- Carries the foot of an upright air cylinder inside a column of a carton taping machine.
- Datum: a flat vertical steel face inside the column; the pin stands out from it horizontally.
- An M8 screw comes through this face from outside and reaches 10.6 mm into the pin.
- The cylinder's eye is 26 mm wide with a 12 mm bore, and its middle is 41.2 mm from the face. It must be free to swivel slightly.
- The eye has to stay on the pin, yet come off for a cylinder change.
- Load: 480 N along the cylinder, at every lift.
- Free depth from the face: 70 mm.
- 400 a year.

The pin is a short cantilever: 480 N at 41.2 mm is 19.8 N m at the face, and a single M8 has to hold it. I therefore leave the first 28 mm at the full 22.2 mm bar size. The base then levers on an 11 mm radius, and the screw's pull is about 1.8 kN. A 12 mm base would raise it to 3.3 kN.

Past that shoulder the pin is turned to 11.94 mm, which lets the eye swivel. Bending at the step is 480 x 13.2 = 6.3 N m, or 38 MPa, so free-cutting steel, zinc plated, is strong enough and turns cleanly.

The eye has 0.2 mm of play at the shoulder. Just beyond it lies a groove 8 mm across and 1.05 mm wide for a snap-on E-clip. The M8 thread is 15 mm deep, and the whole pin is 58.4 mm long.

The model, in build123d:

```python
"""Cylinder pin. Origin: on the column's steel face, at the screw's axis; +z runs along the pin, which lies level in the machine."""

from build123d import *

Z = Vector(0, 0, 1)
FRAME = 3.04
PLATE = 4.76
PITCH = {4: 0.7, 5: 0.8, 6: 1, 8: 1.25, 10: 1.5}
CLIP_GROOVE_D, CLIP_GROOVE_W = 8, 1.05
LEAD_IN = 0.5
BED_W = 650
APRON_Y = BED_W / 2
TIE_THREAD = 15
COLUMN_D = 82
RAM_Y = 358
RAM_EYE_W = 26
RAM_PIN_D = 12


def aim(point, way=Z, across=None):
    """A place at the point whose z axis runs along the way."""
    return Plane(origin=Vector(point), x_dir=across, z_dir=Vector(way)).location


def pegs(starts, way, d, length, mode=Mode.ADD):
    with Locations(*[aim(start, way) for start in starts]):
        Cylinder(d / 2, length, align=(Align.CENTER, Align.CENTER, Align.MIN), mode=mode)


def holes(starts, way, d, depth):
    pegs(starts, way, d, depth, Mode.SUBTRACT)


def cones(starts, way, d, height):
    with Locations(*[aim(start, way) for start in starts]):
        Cone(d / 2, 0, height, align=(Align.CENTER, Align.CENTER, Align.MIN), mode=Mode.SUBTRACT)


def blind_threads(starts, way, d, depth):
    """Tapped holes, drilled three pitches deeper than their thread."""
    core, drilled = d - PITCH[d], depth + 3 * PITCH[d]
    holes(starts, way, d, depth)
    holes(starts, way, core, drilled)
    cones([Vector(start) + way * drilled for start in starts], way, core, 0.3 * core)


def outline(*corners):
    """A face through corners (x, y), or (x, y, radius) where they are rounded."""
    with BuildSketch() as face:
        area = sum(a[0] * b[1] - b[0] * a[1] for a, b in zip(corners, corners[1:] + corners[:1]))
        Polygon(*[corner[:2] for corner in corners[:: 1 if area > 0 else -1]], align=None)
        for x, y, radius in (corner for corner in corners if len(corner) > 2):
            fillet(face.vertices().sort_by_distance((x, y, 0))[0], radius)
    return face.sketch


def turned(*corners, mode=Mode.ADD):
    """Revolves corners (radius, z) about the z axis."""
    revolve(Plane.XZ * outline(*corners), Axis.Z, mode=mode)


RAM_PIN_Y = APRON_Y + COLUMN_D - FRAME - PLATE
RAM_PIN_COLLAR = RAM_PIN_Y - RAM_Y - RAM_EYE_W / 2 - 0.2
RAM_PIN_GROOVE = RAM_PIN_COLLAR + RAM_EYE_W + 0.4
RAM_PIN_BAR, RAM_PIN_L, RAM_PIN_PLAY = 22.225, RAM_PIN_GROOVE + 4, 0.06

r, groove, end = (RAM_PIN_D - RAM_PIN_PLAY) / 2, CLIP_GROOVE_D / 2, RAM_PIN_L
with BuildPart() as pin:
    turned((0, 0), (RAM_PIN_BAR / 2, 0), (RAM_PIN_BAR / 2, RAM_PIN_COLLAR), (r, RAM_PIN_COLLAR), (r, end - LEAD_IN), (r - LEAD_IN, end), (0, end))
    turned((groove, RAM_PIN_GROOVE), (r, RAM_PIN_GROOVE), (r, RAM_PIN_GROOVE + CLIP_GROOVE_W), (groove, RAM_PIN_GROOVE + CLIP_GROOVE_W), mode=Mode.SUBTRACT)
    blind_threads([(0, 0, 0)], Z, 8, TIE_THREAD)

result = pin.part
```
